The deck of a plate compactor, 400 a year, carries a 15 kg engine above a base that shakes at 90 Hz and rises to z = −33 mm, with x forward, y left and z up from the centre of its top. M8 engine studs at x = −94 and 68, y = ±40 slide 35 forward and 48 back, a 13 mm belt at y = 154 passes through between x = −15 and 155, and a belt guard needs M10 threads at x = −141 and 193, y = 140 and 174, and at x = −74 and 126, y = 116. M12 rubber mounts with axes rising 15° outward meet it at (±245, ±220, −55), (−170, 220, −55) and, for the handle, (±60, ±221, −59), where 20 by 14 tongues at x = ±106, 14 further up the slope, need 7 mm of play, and a crane lifts the machine with 2 kN by a guard on four lugs, welded to the deck's top at x = ±255, y = ±157.

Both rows of rubber mounts want faces that lean 15°, so the deck is one 5 mm S235 plate with two skirts bent down and flared by 15°. It is laser-cut, bent at 10 mm inside radius and zinc plated after welding. The top is 660 by 410 mm.

Four slots, 9 mm wide with 83 mm of travel, let the engine slide. The belt's window is 190 by 36 mm and leaves at least 9 mm at its ends and 11 beside the belt, enough to feed a new one down.

The skirts have 13.5 mm holes for the mounts and 34 by 28 windows for the tongues. They are 156 mm deep in the middle and cut away toward the ends. Six 12.5 mm holes seat weld nuts for the belt guard.

A plain plate this size may resonate near the engine's 60 Hz or the base's 90 Hz, which has to be measured at both.

The model, in FreeCAD:

```python
"""Deck. The centre of its top, the brief's datum, lies at z = 207 here."""

from math import cos, radians, sin, tan

import FreeCAD as App
import Part
from FreeCAD import Vector


def polar(start, length, angle):
    return start[0] + length * cos(radians(angle)), start[1] + length * sin(radians(angle))


BELT_Y = 154
DECK_L, DECK_W, DECK_Z, DECK_T, DECK_R, FLARE = 660, 410, 207, 5, 10, 15
SKIRT_START = (DECK_R + DECK_T) * tan(radians(90 - FLARE) / 2)  # the slanted edge begins below the bend
SKIRT_CORNERS = [(237, 139), (161, 156)]
BASE_DROP, BASE_ISOLATOR_X, MOUNT_DROP, HANDLE_ISOLATOR_X = 57, 245, 61, 60
FIFTH_ISOLATOR_X = -170  # on the belt's side
BELT_WINDOW, BELT_WINDOW_X = (190, 36), 69
SLOT_W, SLIDE_FORE, SLIDE_BACK = 9, 35, 48  # the engine slides: 14 off the belt's centres to fit it, 25 on to take it up
SLOT_X, SLOT_TRAVEL = (SLIDE_FORE - SLIDE_BACK) / 2, SLIDE_FORE + SLIDE_BACK
SNUBBERS, SNUBBER, SNUBBER_GAP = [(-106, 14), (106, 14)], (20, 14), 7  # a handle mount's tongues meet the skirt after 4 degrees of twist
CLEAR_12 = 13.5
SKIRT = App.Placement(Vector(0, -DECK_W / 2, DECK_Z), App.Rotation(Vector(1, 0, 0), 90 - FLARE))
SIDES = [App.Placement(Vector(0, 0, 0), App.Rotation(Vector(0, 0, 1), angle)) for angle in (0, 180)]
SKIRT_SCREWS = [(-BASE_ISOLATOR_X, BASE_ISOLATOR_X), (-BASE_ISOLATOR_X, BASE_ISOLATOR_X, -FIFTH_ISOLATOR_X)]
SKIRT_HOLES = [[(x, -BASE_DROP) for x in screws] + [(x, -MOUNT_DROP) for x in (-HANDLE_ISOLATOR_X, HANDLE_ISOLATOR_X)] for screws in SKIRT_SCREWS]
STUD_X = (-94, 68)
STUD_Y = 40
STUDS = [(x, y) for x in STUD_X for y in (-STUD_Y, STUD_Y)]
COVER_Y = 85
HOOD_X = 26
HOOD_W = 96
HOOD_T = 3
HOOD_FOOT_W = 70
SLOT_COVER_GAP = 5
HOOD_Y = COVER_Y + SLOT_COVER_GAP + 2 * HOOD_T
HOOD_SCREW_X = 167
HOOD_SCREW_Y = HOOD_W - HOOD_FOOT_W / 2
HOOD_SCREW_PITCH = 34
BACK_SCREWS = [(-100, 20), (100, 20)]
NUT_PILOT = 12.5  # DIN 929 weld nut M10
FOOT_SCREWS = [(x, HOOD_SCREW_Y + y / 2) for x in (-HOOD_SCREW_X, HOOD_SCREW_X) for y in (-HOOD_SCREW_PITCH, HOOD_SCREW_PITCH)]
HOOD_SCREWS = [(HOOD_X + x, HOOD_Y + y) for x, y in FOOT_SCREWS + BACK_SCREWS]


def rounded_window(x, y, top, length, width, radius):
    box = Part.makeBox(length, width, DECK_T, Vector(x - length / 2, y - width / 2, top - DECK_T))
    return box.makeFillet(radius, [edge for edge in box.Edges if edge.BoundBox.ZLength > DECK_T / 2])


def slot(x, y, top, travel, width):
    a, r = travel / 2, width / 2
    outline = Part.Wire([
        Part.LineSegment(Vector(x - a, y - r, top), Vector(x + a, y - r, top)).toShape(),
        Part.Arc(Vector(x + a, y - r, top), Vector(x + a + r, y, top), Vector(x + a, y + r, top)).toShape(),
        Part.LineSegment(Vector(x + a, y + r, top), Vector(x - a, y + r, top)).toShape(),
        Part.Arc(Vector(x - a, y + r, top), Vector(x - a - r, y, top), Vector(x - a, y - r, top)).toShape(),
    ])
    return Part.Face(outline).extrude(Vector(0, 0, -DECK_T))


def snubber_windows():
    length, width = (size + 2 * SNUBBER_GAP for size in SNUBBER)
    return [rounded_window(x, y - MOUNT_DROP, 0, length, width, SNUBBER_GAP) for x, y in SNUBBERS]


def deck_openings():
    """The belt's window, slots for the engine's studs, and holes for the weld nuts."""
    window = rounded_window(BELT_WINDOW_X, BELT_Y, DECK_Z, *BELT_WINDOW, DECK_T)
    slots = [slot(x + SLOT_X, y, DECK_Z, SLOT_TRAVEL, SLOT_W) for x, y in STUDS]
    pilots = [Part.makeCylinder(NUT_PILOT / 2, DECK_T, Vector(x, y, DECK_Z - DECK_T)) for x, y in HOOD_SCREWS]
    return [window] + slots + pilots


def section_point(point):
    return Vector(-DECK_L / 2, *point)


half = [(DECK_L / 2, -SKIRT_START), *[(x, -drop) for x, drop in SKIRT_CORNERS]]
flat = DECK_W / 2 - SKIRT_START
bend = polar((DECK_W / 2, DECK_Z), SKIRT_START, FLARE - 90)
hem = polar((DECK_W / 2, DECK_Z), SKIRT_START + 0.01, FLARE - 90)
bend_centre = (flat, DECK_Z - DECK_T - DECK_R)
bend_middle = (90 + FLARE) / 2

# the top plate with its two bends
outer_bend = Part.Arc(
    section_point((flat, DECK_Z)),
    section_point(polar(bend_centre, DECK_R + DECK_T, bend_middle)),
    section_point(bend),
)
inner_bend = Part.Arc(
    section_point(polar(bend, DECK_T, 180 + FLARE)),
    section_point(polar(bend_centre, DECK_R, bend_middle)),
    section_point((flat, DECK_Z - DECK_T)),
)
hem_edges = Part.makePolygon([
    section_point(bend),
    section_point(hem),
    section_point(polar(hem, DECK_T, 180 + FLARE)),
    section_point(polar(bend, DECK_T, 180 + FLARE)),
]).Edges
flat_edges = Part.makePolygon([
    section_point((flat, DECK_Z - DECK_T)),
    section_point((0, DECK_Z - DECK_T)),
    section_point((0, DECK_Z)),
    section_point((flat, DECK_Z)),
]).Edges
profile = Part.Wire([outer_bend.toShape(), *hem_edges, inner_bend.toShape(), *flat_edges])
half_deck = Part.Face(profile).extrude(Vector(DECK_L, 0, 0))
deck = half_deck.fuse(half_deck.mirror(Vector(0, 0, 0), Vector(0, 1, 0))).removeSplitter()

# the skirts, cut flat and then set at their slant
outline = [Vector(x, y, 0) for x, y in [(-x, y) for x, y in half] + half[::-1]]
blank = Part.Face(Part.makePolygon(outline + outline[:1])).extrude(Vector(0, 0, -DECK_T))
for side, holes in zip(SIDES, SKIRT_HOLES):
    screws = [Part.makeCylinder(CLEAR_12 / 2, DECK_T, Vector(x, y, -DECK_T)) for x, y in holes]
    skirt = blank.cut(screws + snubber_windows())
    skirt.Placement = side.multiply(SKIRT)
    deck = deck.fuse(skirt)

result = deck.cut(deck_openings()).removeSplitter()
Part.show(result)
```
